- Job: joins the two sides of a guitar body at the neck end and holds the bolted-on neck. 20,000 a year.
- Datum: outer face of the body's neck end, middle line, outer face of the top.
- Sides: inner face 2.5 mm in, flat here; their ends stop 10.5 mm either side of the middle.
- Top's underside: 3 mm down. Back's inner face: 83.7 mm down at the sides, 87.4 mm down 47.5 mm in.
- Neck tenon: 20 mm wide, reaching 25 mm in and 67 mm down; it enters from above and needs room to be lined up.
- Two M6 x 45 bolts from inside the body, 31 and 54 mm down, with 22 mm washers 2 mm thick and 0.5 mm wave washers, into dowels centred 8 mm in.
- A 4 mm hex key passes through on an axis 8.2 mm down.
- Load: 1,700 N of clamping per bolt; string pull adds about 160 N at the lower one.
- A brace under the top begins 51 mm in.

The bolt length settles the thickness. A 45 mm thick block puts its inner face about 47.5 mm in, so a 45 mm bolt under 2.5 mm of washers ends 3 mm past the dowel's centre. That also stays clear of the brace.

The block is mahogany, sawn to a wedge that follows the back. At 64 mm wide it gives each side more than 20 mm of glue face beside the mortise.

I rout the mortise 21 mm wide and 26 mm in from the datum, which leaves the tenon 0.5 mm at each flank and 1 mm at its end. It runs 78 mm down, so the tenon cannot touch bottom. Its lower corners keep a 6 mm radius from the cutter. Behind it stand 21.5 mm of wood for the bolts to pull on. Under the lower washer the pressure is at most 1,860 / 342 = 5.4 MPa.

The bolt holes are 7 mm, for play. The key hole is 6 mm, since a 4 mm hexagon measures 4.6 mm across its corners.

CAD program (OpenSCAD, mm):

```openscad
// Neck block. X runs across the body, Y from its tail end toward the neck, Z up out of the top; the brief's datum lies at Y = 480.

$fn = 96;

GLUE = 0.05;
BODY_L = 480;
DEPTH_TAIL = 108;
DEPTH_NECK = 86;
TOP_T = 3;
TOP_R = 9000; // arched across its width only
BACK_T = 2.5;
BACK_R = 6000; // arched along its length only
SIDE_T = 2.5;
BLOCK_W = 64;
NECK_BLOCK_T = 45;
TENON_W = 20;
TENON_L = 25;
MORTISE_W = TENON_W + 1;
MORTISE_L = TENON_L + 1;
MORTISE_H = 78;
MORTISE_R = 6;
BOLT_Z = [-31, -54];
BOLT_HOLE = 7;
TRUSS_Z = -8.2;
KEY_WAY = 6;
BLOCK_Y = BODY_L - SIDE_T - GLUE - NECK_BLOCK_T;
EPS = 0.01;

// [y, z]
CHORD = [BODY_L, DEPTH_TAIL - DEPTH_NECK];
BACK_AXIS = [0, -DEPTH_TAIL]
    + CHORD / 2
    + [-CHORD[1], CHORD[0]] / norm(CHORD) * sqrt(pow(BACK_R, 2) - pow(norm(CHORD), 2) / 4);

// Height at x of the arch that lies so far down from the top's outer face.
function top_z(x, down = 0) = sqrt(pow(TOP_R - down, 2) - x * x) - TOP_R;

// Height at y of the arch that lies so far up from the back's outer face.
function back_z(y, up = 0) = BACK_AXIS[1] - sqrt(pow(BACK_R - up, 2) - pow(y - BACK_AXIS[0], 2));

// An end block from y on, which stands between top and back.
module block(y, thickness) {
    top = top_z(BLOCK_W / 2, TOP_T);
    rotate([90, 0, 90])
        linear_extrude(height = BLOCK_W, center = true)
            polygon([
                [y, top],
                [y, back_z(y, BACK_T)],
                [y + thickness, back_z(y + thickness, BACK_T)],
                [y + thickness, top],
            ]);
}

module mortise() {
    translate([0, BODY_L, 0])
        rotate([90, 0, 0])
            linear_extrude(height = MORTISE_L)
                offset(r = MORTISE_R)
                    offset(delta = -MORTISE_R)
                        square([MORTISE_W, 2 * MORTISE_H], center = true);
}

module hole(z, d) {
    translate([0, BLOCK_Y - EPS, z])
        rotate([-90, 0, 0])
            cylinder(h = NECK_BLOCK_T + 2 * EPS, d = d);
}

module holes() {
    hole(TRUSS_Z, KEY_WAY);
    for (z = BOLT_Z)
        hole(z, BOLT_HOLE);
}

difference() {
    block(BLOCK_Y, NECK_BLOCK_T);
    mortise();
    holes();
}
```
